Staff change the battery of a delivery robot several times a week, through an opening in its rear. This part closes the opening. Datum: the robot's middle and the floor, in mm.

- It lies against two upright steel lips that have M4 threads at x ±94, height 108, and 4 mm pins at x ±94, height 136. The pins stand 6 out of the lips.
- The cover's opening is 210 wide with corners of radius 4, and starts at height 53. A fixed panel begins at height 151.
- The battery is 143 wide and weighs 3.8 kg. A foam pad, 120 × 24 and centred at height 93, sits between it and the door. If the robot reverses into a wall at 0.5 m/s and stops in 5 mm, the battery pushes with 95 N.
- No tools, no loose screws, no sharp edges.
- 200 a year.

The door must open by hand and still hold back a 3.8 kg battery. It hangs on the two pins by slots, so both hands are free for the screws. The slots are 6 mm wide and 4.5 mm high: they fix the height and forgive the spacing of the lips.

Two 8 mm holes take captive thumb screws, which stay in the door. They are 188 mm apart. The battery's 95 N between them gives at most 4.5 N m, or about 70 MPa in a steel sheet 96 mm high and 2 mm thick. It bends about 1 mm; aluminium would bend three times as far.

A flat blank needs only the laser. Tumbling takes off the sharp edges, and powder coating protects the steel. At 208 × 96 mm with corners of radius 3, it leaves a gap of 1 mm to the cover and to the panel above.

The model, in CadQuery:

```python
"""Battery door, drawn lying flat: y is the height above the floor, and the face at z = 0 lies against the lips."""

import cadquery as cq

SHEET = 2  # thickness
LIP_X = 94
DOOR_HALF = 104
DOOR_LOW = 54
DOOR_TOP = 150
DOOR_SCREW_Z = 108
DOOR_PIN_Z = 136
RETAINER_D = 8  # the hole for a captive screw
CLEAR = {3: 3.4, 4: 4.5, 5: 5.5, 6: 6.6}

door = (
    cq.Workplane("XY")
    .box(2 * DOOR_HALF, DOOR_TOP - DOOR_LOW, SHEET, centered=(True, False, False))
    .translate((0, DOOR_LOW, 0))
    .edges("|Z")
    .fillet(3)
)
door = door.cut(
    cq.Workplane("XY")
    .pushPoints([(-LIP_X, DOOR_SCREW_Z), (LIP_X, DOOR_SCREW_Z)])
    .circle(RETAINER_D / 2)
    .extrude(SHEET)
)
door = door.cut(
    cq.Workplane("XY")
    .pushPoints([(-LIP_X, DOOR_PIN_Z), (LIP_X, DOOR_PIN_Z)])  # it hangs on two pins
    .slot2D(6, CLEAR[4])
    .extrude(SHEET)
)

result = door
```
